- Outer cover on the left of a medical cart, over an earthed guard for mains units. It comes off by hand for service.
- Datum: a point level with the cabinet's side, at half height; x to the rear, y up along the side's lean, z square to both, outward.
- Ahead of x = −162 the cabinet curves away, with about 170 mm radius at half height. Behind x = 212 it curves into a rear corner. It leans in by 1.8° toward the top.
- The cabinet's side is two shells, with an opening between x = −75 and 85. From there they draw in by 1.5° toward the ends: their sides lie at z = 0.2 at x = −75, −1.9 at x = −156, 0 at x = 85 and −3.3 at x = 212.
- Fixed edges lie at y = ±268.
- Four 8 mm ball heads sit at x = −100 and 104, y = ±200, centred about 13 mm out. Their sockets, 15 mm long, belong inside the panel.
- The guard, 228 × 516 mm, is centred at x = 2 and reaches z = 2.
- A lamp with round ends, 9.4 × 393.4 mm, must show at x = 88, upright. Its body is 7 mm deep.
- No working load. Flame-retardant, wiped daily.
- 60 a year.

A large, shallow shell at 60 a year suits vacuum forming over a male tool, which costs far less than an injection mould. PC-ABS in a V0 grade suits a cover near mains units.

The wall is 3 mm. The face stands 27 mm out, so its inside is at 24 mm. Sockets 15 mm long then reach down to 9 mm and take the ball heads, and the lamp's body clears the guard by 15 mm.

From the rim the sides rise with at least 2° of draft, then slope in by 36° to 51° to the face. Edges are rounded by 12 and 9 mm, so the sheet does not thin at sharp corners. At the front the panel follows the cabinet's curve.

The rim follows the shells' own sides with a 0.8 mm gap, so it does not rub the paint, and runs straight across the opening between them. With a straight-sided rim the gap would run from 0.6 mm at x = −75 to 2.7 mm at x = −156 and 4.1 mm at the rear edge. A 10 × 394 mm slot takes the lamp. No screw shows outside.

The panel's sides slope away from a grip, and fingertips do not get behind a rim 0.8 mm off the cabinet. So the rear rim has a notch at mid-height, 100 mm long with rounded corners, to pull the panel off by. It opens to 16 mm off the cabinet, as a large fingertip is about 15 mm thick; 12 mm would keep it out. The notch is cut square to the slope, which leaves no sharp edge, and is sanded smooth.

The model, in FreeCAD:

```python
"""Left side panel."""

import math
import FreeCAD as App
import Part
from FreeCAD import Vector


def sin(a):
    return math.sin(math.radians(a))


def cos(a):
    return math.cos(math.radians(a))


def tan(a):
    return math.tan(math.radians(a))


NOSE_X = -158
NOSE_R = 178
HALF_W = 180
REAR_X = 262
FRONT_EDGE, REAR_EDGE, FLARE = -75, 85, 1.5  # where the two shells end at the opening, and the angle by which their sides draw in from there
LEAN = 1.8
WALL = 3
BAND_Z = 100
BAND_TOP = 134
DECK_TOP = 696
PANEL_MID, PANEL_RISE, PANEL_GAP = 402, 27, 0.8
PANEL_ROWS = [(-62, -278, 219, 268.5, 72), (-38, -274, 218, 267.5, 71), (2, -250, 215, 266, 66), (32, -222, 178, 244, 44)]  # height out of the side, front, rear, half the upright size, corner
STRIP_X = 88
STRIP_L = 394
STRIP_W = 10
NOTCH = (100, 22, 10)  # for the fingers, in the rear rim: length, reach up the slope, corner
X = Vector(1, 0, 0)


def outline(points, radii):
    """A flat outline through square corners, each rounded by its own radius."""
    points = [Vector(x, y, 0) for x, y in points]
    arcs = []
    for k, (p, r) in enumerate(zip(points, radii)):
        back = (points[k - 1] - p).normalize()
        ahead = (points[(k + 1) % len(points)] - p).normalize()
        arcs.append(Part.Arc(p + back * r, p + (back + ahead) * (r * (1 - math.sqrt(0.5))), p + ahead * r))
    edges = []
    for arc, following in zip(arcs, arcs[1:] + arcs[:1]):
        edges += [arc.toShape(), Part.LineSegment(arc.EndPoint, following.StartPoint).toShape()]
    return Part.Wire(edges)


def nosed(centre, r, rear, flare=0):
    """A plan with a half-round nose toward -x. Its sides may open toward the rear."""
    a = Vector(centre - r * sin(flare), r * cos(flare), 0)
    b = Vector(a.x, -a.y, 0)
    half = a.y + (rear - a.x) * tan(flare)
    nose = Part.Arc(a, Vector(centre - r, 0, 0), b).toShape()
    sides = Part.makePolygon([b, Vector(rear, -half, 0), Vector(rear, half, 0), a])
    return Part.Wire([nose] + sides.Edges)


def lean_at(z):
    """How far the cabinet has leant in at a height."""
    return (z - BAND_TOP) * tan(LEAN)


def cabinet(grow, start=BAND_Z, end=DECK_TOP):
    sections = []
    for z in (start, end):
        plan = nosed(NOSE_X, NOSE_R + grow - lean_at(z), REAR_X - (z - start) * tan(LEAN), FLARE)
        sections.append(plan.translated(Vector(0, 0, z)))
    return Part.makeLoft(sections, True, True)


def side(way):
    """The leaning side of the cabinet, at half height, with z pointing out. way: -1 left, 1 right."""
    return App.Placement(Vector(0, way * (HALF_W - lean_at(PANEL_MID)), PANEL_MID), App.Rotation(X, -way * (90 - LEAN)))


def shells(way, gap):
    """The cabinet's two shells in the side's own frame, grown by a gap. The opening between them is bridged flat."""
    edge = NOSE_R / cos(FLARE) + (FRONT_EDGE - NOSE_X) * tan(FLARE) - HALF_W  # how far the front shell's edge stands out of the side
    reach = 400
    profile = [
        (-reach, -reach),
        (reach, -reach),
        (reach, gap - (reach - REAR_EDGE) * tan(FLARE)),
        (REAR_EDGE - edge / tan(FLARE), gap + edge),
        (-reach, gap + edge),
    ]
    points = [Vector(x, -reach, z) for x, z in profile]
    below = Part.Face(Part.makePolygon(points + points[:1])).extrude(Vector(0, 2 * reach, 0))
    return cabinet(gap).transformed(side(way).inverse().toMatrix()).common(below)


def panel_form(wall=0, deeper=0):
    """The raised panel in its side's own frame: a bevelled outline whose face follows the nose."""
    rows = [(PANEL_ROWS[0][0] - deeper, *(a + (a - b) * deeper / (PANEL_ROWS[1][0] - PANEL_ROWS[0][0]) for a, b in zip(PANEL_ROWS[0][1:], PANEL_ROWS[1][1:]))), *PANEL_ROWS[1:]]
    sections = []
    for k, (height, front, rear, half, corner) in enumerate(rows):
        bevels = list(zip(rows, rows[1:]))[max(k - 1, 0):k + 1]
        drop = 0.4 * wall * (len(bevels) - 1)
        leans = [[math.atan2(abs(a[n] - b[n]), b[0] - a[0]) for a, b in bevels] for n in (1, 2, 3)]
        ahead, behind, aside = (sum(wall - drop * math.sin(a) for a in lean) / sum(map(math.cos, lean)) for lean in leans)  # the wall is measured square to the bevel
        x0, x1, y, tight = front + ahead, rear - behind, half - aside, corner - aside - wall / 7
        section = outline([(x0, -y), (x1, -y), (x1, y), (x0, y)], [tight, corner - aside, corner - aside, tight])
        sections.append(section.translated(Vector(0, 0, height - drop)))
    form = Part.makeLoft(sections, True, True)
    form = form.makeFillet(12 - wall, [e for e in form.Edges if all(abs(v.Z - rows[2][0]) < WALL for v in e.Vertexes)])

    r = HALF_W - lean_at(PANEL_MID) + PANEL_RISE
    upright = App.Placement(Vector(0, -PANEL_MID, PANEL_RISE - r), App.Rotation(X, 90))
    profile = Part.Face(nosed(NOSE_X - NOSE_R + HALF_W, r - wall, REAR_X)).transformed(upright.toMatrix())
    form = form.common(profile.extrude(Vector(0, 2 * PANEL_MID, 0)))

    flat = max(form.Faces, key=lambda f: f.CenterOfMass.z)
    nose = Part.Vertex(NOSE_X - 30, 0, PANEL_RISE)
    curved = min(form.Faces, key=lambda f: f.distToShape(nose)[0])
    rim = [e for e in flat.Edges if not any(e.isSame(c) for c in curved.Edges)]
    rim += [e for e in curved.Edges if not any(e.isSame(f) for f in flat.Edges)]
    return form.makeFillet(9 - wall, rim)


way = -1

panel = panel_form()
panel = panel.cut(panel_form(WALL, 1))
panel = panel.cut(shells(way, PANEL_GAP))

w = STRIP_W / 2
end = STRIP_L / 2 - w
a = Vector(STRIP_X + w, -end, PANEL_RISE)
b = Vector(STRIP_X + w, end, PANEL_RISE)
c = Vector(STRIP_X - w, end, PANEL_RISE)
d = Vector(STRIP_X - w, -end, PANEL_RISE)
slot = Part.Wire([
    Part.LineSegment(a, b).toShape(),
    Part.Arc(b, Vector(STRIP_X, end + w, PANEL_RISE), c).toShape(),
    Part.LineSegment(c, d).toShape(),
    Part.Arc(d, Vector(STRIP_X, -end - w, PANEL_RISE), a).toShape(),
])
panel = panel.cut(Part.Face(slot).extrude(Vector(0, 0, -2 * WALL)))

(low, _, foot, *_), (high, _, head, *_) = PANEL_ROWS[2:]
slope = App.Placement(
    Vector(foot, 0, low),
    App.Rotation(Vector(0, 1, 0), Vector(head - foot, 0, high - low), Vector(high - low, 0, foot - head), "ZXY"),
)  # on the rear slope, so that the notch is cut square to the wall
x, y = NOTCH[0] / 2, NOTCH[1]
notch = Part.Face(outline([(-x, -y), (x, -y), (x, y), (-x, y)], [NOTCH[2]] * 4))
notch = notch.translated(Vector(0, 0, -10)).extrude(Vector(0, 0, 20))
panel = panel.cut(notch.transformed(slope.toMatrix()))

result = panel
Part.show(result)
```
